- Carries a frameless motor's rotor and drives a hollow reducer in a robot's forearm. Slow leads run through its middle in a tube of 22 mm.
- Datum: the reducer's input face, with a 36 mm bore and six M4 threads, 5.5 mm deep, on a 45 mm circle.
- From the datum toward the tail: rotor, bore 58 mm, glued on at 16.5 to 36.5 mm; ball bearing, bore 30 mm, at 56.5 to 65.5; brake disc at 78.3 to 84.7, driven by two flats 28 mm apart and free to slide; encoder ring, bore 30 mm, at 104.3 to 110.7.
- Brake and encoder housings leave a 31 mm hole.
- 4,800 rpm; 4 N m from the brake.
- Dry and enclosed; 60 a year.

Everything sits on one axis at 4,800 rpm, so the shaft is turned from C45 with its seats in line.

A 3 mm spigot centres it in the reducer. Six M4 × 45 screws run lengthwise through the rotor's hub, with their heads 40.5 mm behind the face, which leaves 4.5 mm in the threads. In this way the screws need no flange outside the rotor. The rotor's seat is 57.96 mm, a gap for glue.

Behind it a 34 mm shoulder locates the bearing, and a 30 mm journal runs on through brake and encoder with 0.5 mm of air all round. Two milled flats start at the tail and end 5 mm short of the bearing, so its seat stays round. The disc slides on them.

The bore is 24 mm, 1 mm clear of the lead tube on each side. At the tail this leaves a wall of 3 mm, or 2 mm at the flats, ample for 4 N m.

The part in OpenSCAD (millimetres):

```openscad
// J4 shaft. The datum, the reducer's input face, lies at z = -39.5, and the tail points to -z.

$fn = 96;
eps = 0.01;

CLEAR_4 = 4.5;
BEARING_6906 = [30, 47, 9];
SLIP = 0.04;

// WAVE_32
out_z = 25;
length = 65.5;
bore = 36;
in_pcd = 45;

J4_FLOOR = -96;
STATOR_Z = -76;
STACK = 20;
ROTOR_BORE = 58;
J4_HUB_END = -80;
J4_SHAFT_END = -158;
J4_SHAFT_BORE = 24;
J4_FLATS = 28;
J4_FLATS_L = 48;
CHAMFER = 0.5;

face = out_z + 1 - length;
journal = BEARING_6906[0];

// Places on a bolt circle.
module ring(pcd, count, z = 0, start = 0)
    for (k = [0 : count - 1])
        rotate([0, 0, start + k * 360 / count])
            translate([pcd / 2, 0, z])
                children();

module hole(d, z0, z1)
    translate([0, 0, z0 - eps])
        cylinder(d = d, h = z1 - z0 + 2 * eps);

module body() {
    spigot_r = (bore - SLIP) / 2;
    flange_r = (ROTOR_BORE + 4) / 2;
    rotor_r = (ROTOR_BORE - SLIP) / 2;
    shoulder_r = (journal + 4) / 2;
    rotate_extrude()
        polygon([
            [J4_SHAFT_BORE / 2, face + 3],
            [spigot_r - CHAMFER, face + 3],
            [spigot_r, face + 3 - CHAMFER],
            [spigot_r, face],
            [flange_r, face],
            [flange_r, STATOR_Z + STACK + 2],
            [rotor_r, STATOR_Z + STACK + 2],
            [rotor_r, J4_HUB_END + CHAMFER],
            [rotor_r - CHAMFER, J4_HUB_END],
            [shoulder_r, J4_HUB_END],
            [shoulder_r, J4_FLOOR],
            [journal / 2, J4_FLOOR],
            [journal / 2, J4_SHAFT_END + CHAMFER],
            [journal / 2 - CHAMFER, J4_SHAFT_END],
            [J4_SHAFT_BORE / 2, J4_SHAFT_END]
        ]);
}

module flats()
    for (a = [0, 180])
        rotate([0, 0, a])
            translate([-journal, J4_FLATS / 2, J4_SHAFT_END - eps])
                cube([2 * journal, journal - J4_FLATS / 2, J4_FLATS_L + eps]);

difference() {
    body();
    ring(in_pcd, 6) hole(CLEAR_4, J4_HUB_END, face);
    flats();
}
```
